- Purpose: end a stranded aluminium conductor, 18.7 to 20.7 mm across, so that it can be bolted to a contact and taken off again. The joint to the conductor is permanent, made on site with a hydraulic cable press.
- Datum: the axis of the 5/8 in cross bolt, which meets the cable's axis at right angles.
- The contact's flat lies 6.5 mm below the cable's axis and ends 26.7 mm from the datum on the cable side. On the other side a screw head leaves 17.5 mm of room.
- A flat washer 33.3 mm across bears on top.
- On the conductor, a fixed ring begins 143 mm from the datum and must not be pushed.
- A housing of 57.5 mm bore slides over all of it.
- It carries 600 A, 25 kA for 10 cycles, and 890 N of pull.
- 5,000 a year.

Pressing needs a soft, conductive metal, so the lug is cut from half-hard 1350 aluminium bar and tinned. No step heats it, so it keeps its temper.

The spade is 13 mm thick and centred on the barrel, which puts its lower face 6.5 mm below the axis. It is 34 mm wide to carry the washer, and its rounded end stops 17 mm from the bolt. The 17.5 mm hole leaves 214 mm² beside it: 2.8 A/mm² at 600 A.

The barrel is 40.5 mm across with a 21.5 mm bore, 90 mm deep and chamfered at the mouth to gather the strands. A knurled band near the closed end of the bore marks where crimping starts. Working from there toward the mouth sends the growth outward, and the barrel ends 10 mm short of the ring to allow for it.

CAD program (CadQuery, mm):

```python
"""Lug. Compression lug, drawn before crimping."""

import cadquery as cq

LEAD_IN = 1.5  # chamfer of a bore
SPADE_W, HOLE_D, BARREL_D, BARREL_FROM, BARREL_TO = 34, 17.5, 40.5, 29, 133
BARREL_CHAMFER, BARREL_R, ROOT_R = 1, 1.5, 1
KNURL_X, KNURL_W, KNURL_DEPTH, KNURL_TEETH = 45, 3, 0.3, 72  # crimping starts at this band and works toward the mouth
SPADE_T = 13
BARREL_BORE, BORE_L, POINT_L = 21.5, 90, 3.9  # for 500 kcmil compressed and 500 to 600 kcmil compact strand

stub_d = BARREL_D - 2 * BARREL_R
barrel = (
    cq.Workplane("XY")
    .polyline([
        (BARREL_FROM, 0),
        (BARREL_FROM, BARREL_D / 2),
        (BARREL_TO, BARREL_D / 2),
        (BARREL_TO, BARREL_BORE / 2 + LEAD_IN),
        (BARREL_TO - LEAD_IN, BARREL_BORE / 2),
        (BARREL_TO - BORE_L, BARREL_BORE / 2),
        (BARREL_TO - BORE_L - POINT_L, 0),
    ])
    .close()
    .revolve(360, (0, 0, 0), (1, 0, 0))
    .faces("<X").edges().fillet(BARREL_R)
    .faces(">X").edges(cq.selectors.RadiusNthSelector(-1)).chamfer(BARREL_CHAMFER)
)
stub = (
    cq.Workplane("YZ", origin=(BARREL_FROM, 0, 0))
    .circle(stub_d / 2)
    .extrude(-BARREL_FROM - SPADE_W / 2)
)
lug = barrel.union(stub)

for plane, across, corners in (("XZ", SPADE_T, "|Y"), ("XY", SPADE_W, "|Z")):
    x, y = BARREL_FROM - SPADE_W, (across + BARREL_D) / 2
    sides = (
        cq.Workplane(plane)
        .pushPoints([(x, y), (x, -y)])
        .rect(2 * SPADE_W, BARREL_D)
        .extrude(BARREL_D, both=True)
        .edges(corners).fillet(ROOT_R)
    )
    lug = lug.cut(sides)

spade_end = (
    cq.Workplane("XY")
    .center(-SPADE_W / 2, 0)
    .rect(SPADE_W, BARREL_D)
    .extrude(SPADE_T, both=True)
    .cut(cq.Workplane("XY").circle(SPADE_W / 2).extrude(SPADE_T, both=True))
)
hole = cq.Workplane("XY").circle(HOLE_D / 2).extrude(SPADE_T, both=True)
knurl = (
    cq.Workplane("YZ", origin=(KNURL_X, 0, 0))
    .polarArray(BARREL_D / 2, 0, 360, KNURL_TEETH)
    .polygon(4, 2 * KNURL_DEPTH)
    .extrude(KNURL_W / 2, both=True)
)

result = lug.cut(spade_end).cut(hole).cut(knurl)
```
